Seven of these stand above each fixed contact of a breaker, 3.5 mm apart from centre to centre, to draw in the arc, split it and cool it. They are held between two fibre sheets, 1.5 mm thick and 21 mm apart inside, which reach from 10.3 mm on the load side of the contact's centre to 8.8 mm on the line side, in a bay 25.6 mm wide; a moving contact 6 mm wide, on a 4 mm arm whose nose ends 3.25 mm past that centre, must rise through the whole stack without touching. With three poles and 50,000 breakers, that makes 1,050,000 a year.

An arc is pulled toward iron, so the plate is plain DC01 steel, zinc plated. At 1.5 mm thick it leaves 2 mm gaps in the stack.

The plate is 16.8 x 21 mm with a notch open to the load side, 10 mm wide at the mouth and 13.8 mm deep. The closed contact clears its sides by about 1.3 mm, and the arm's nose stops 2.5 mm short of the notch's end. The narrowing notch draws the arc inward.

A million a year rules out separate fasteners. Tabs 2.5 mm wide pass through round 3 mm holes in the fibre and are staked over, 25.2 mm across in all. One edge has two tabs and the other has one, midway between. Every second plate is turned over, so neighbouring holes in a sheet are staggered with about 3 mm of fibre between them. In line, only 0.5 mm would remain. One blanking die serves all the plates.

The part in CadQuery (millimetres):

```python
"""Arc plate. Two tabs on one edge and one on the other; every second plate is turned over, which staggers the holes in the sides.
X runs toward the line side from the plate's load-side edge, which stands 8 mm on the load side of the fixed contact's centre."""

import cadquery as cq

PLATE_L = 16.8
PLATE_W = 21
TAB_X = ((2.25, 12.25), (7.25,))
TAB_W = 2.5
TAB_HEAD = 0.6
TAB_FLARE = 0.6
SHEET = 1.5

half = PLATE_W / 2
plate = (
    cq.Workplane("XY")
    .polyline([(0, -half), (PLATE_L, -half), (PLATE_L, half), (0, half), (0, 5), (11.8, 4.2), (14, 0), (11.8, -4.2), (0, -5)])
    .close()
    .extrude(SHEET / 2, both=True)
)

# Round corners: the outer ones, then the two shoulders and the tip of the notch
plate = plate.edges("|Z and (<X or >X)").fillet(0.8)
plate = plate.edges(cq.selectors.BoxSelector((11, -5, -1), (12, 5, 1))).fillet(2)
plate = plate.edges(cq.selectors.NearestToPointSelector((14, 0, 0))).fillet(1.5)

for side, xs in zip((1, -1), TAB_X):
    necks = (
        cq.Workplane("XY")
        .pushPoints([(x, side * (half + SHEET / 2)) for x in xs])
        .rect(TAB_W, SHEET)
        .extrude(SHEET / 2, both=True)
    )
    heads = (
        cq.Workplane("XY")
        .pushPoints([(x, side * (half + SHEET + TAB_HEAD / 2)) for x in xs])
        .rect(TAB_W + 2 * TAB_FLARE, TAB_HEAD)
        .extrude(SHEET / 2, both=True)
    )
    plate = plate.union(necks).union(heads)

result = plate
```
